This is the level running surface along one straight of an oval conveyor, 2,410 mm from joint to joint. Measure across it from the middle of a 5 mm guide rail that stands on it. A second 5 mm strip hangs below in the same plane. Both have eight tabs, 30 mm long at 300 mm pitch, centred on the length. A 12 mm wide roller carries 90 N along a line 21 mm inside the rail, and 24 mm wide pads wipe the surface, centred 30 mm inside. The carriage's upright wall passes 56 mm inside.

Six M10 frame screws hold the plate 60 mm outside the rail, at 465 mm pitch, centred too. At each end a tongue of the neighbouring plate, 42 mm wide and centred on the rail, slides in by up to 55 mm. The hall is dry, with damp wiping. Eight a year.

The plate has to be flat, wipeable and accurately slotted, and eight a year pay for no tooling. So it is laser-cut from 5 mm 304 and coated after the rail is welded on. Both strips and the edges of the end notches are masked first: a powder coat of 0.06 to 0.1 mm on the two sides of a notch would take 0.12 to 0.2 mm of the 0.2 mm in which the tongue slides.

It is 120 mm wide. The inner edge lies 42 mm inside the rail, flush with the pads' edge and 14 mm clear of the carriage wall. The outer edge lies 78 mm outside, which leaves 12.5 mm of metal beyond the 11 mm screw holes.

One row of slots serves both strips, so they line up without measuring. The slots are 5.2 mm wide, 0.2 over the strip, because that direction steers the carriages. Lengthwise they have 0.5 mm.

The end notches are 55 mm deep and 42.2 mm wide. Their inner edge falls 21.1 mm inside the rail, under the middle of the roller. Half the tread is always on this plate while the other half crosses to the tongue.

The part in CadQuery (millimetres):

```python
"""Straight plate.

x runs from the middle of its length, y outward from the oval's long centre line, z up from the underside.
The middle of the rail, from which the brief measures, is at y = RAIL_R.
"""

import cadquery as cq

RAIL_R = 400
RAIL_T = 5
TRACK_IN = 358
TRACK_OUT = 478
TRACK_T = 5
JOINT_X = 1205
TAB_L = 30
TAB_PLAY = 0.5
FIT_PLAY = 0.2  # across a tab or tongue that locates
TAB_PITCH = 300
TAB_COUNT = 8
STUD_R = 460
STUD_PITCH = 465
STUD_COUNT = 6
TAKE_UP = 90  # one bend of the oval moves out so far as the towing chain wears; the joints at both ends of the straight share it
LAP_TRAVEL = TAKE_UP / 2
LAP = LAP_TRAVEL + 10
LOAD_Y = -21
CLEAR = {3: 3.4, 4: 4.5, 5: 5.5, 6: 6.6, 8: 9, 10: 11, 12: 14}


def both(x, y):
    return [(-x, y), (x, y)]


STRAIGHT_STUDS = [((k - (STUD_COUNT - 1) / 2) * STUD_PITCH, STUD_R) for k in range(STUD_COUNT)]
TONGUE_W = -2 * LOAD_Y

plate = (
    cq.Workplane("XY", origin=(0, (TRACK_IN + TRACK_OUT) / 2, 0))
    .rect(2 * JOINT_X, TRACK_OUT - TRACK_IN)
    .extrude(TRACK_T)
)
tab_slots = (
    cq.Workplane("XY", origin=(0, RAIL_R, 0))
    .rarray(TAB_PITCH, 1, TAB_COUNT, 1)
    .rect(TAB_L + TAB_PLAY, RAIL_T + FIT_PLAY)
    .extrude(TRACK_T)
)
stud_holes = cq.Workplane("XY").pushPoints(STRAIGHT_STUDS).circle(CLEAR[10] / 2).extrude(TRACK_T)
tongue_slots = (
    cq.Workplane("XY")
    .pushPoints(both(JOINT_X, RAIL_R))
    .rect(2 * LAP, TONGUE_W + FIT_PLAY)
    .extrude(TRACK_T)
)

result = plate.cut(tab_slots).cut(stud_holes).cut(tongue_slots)
```
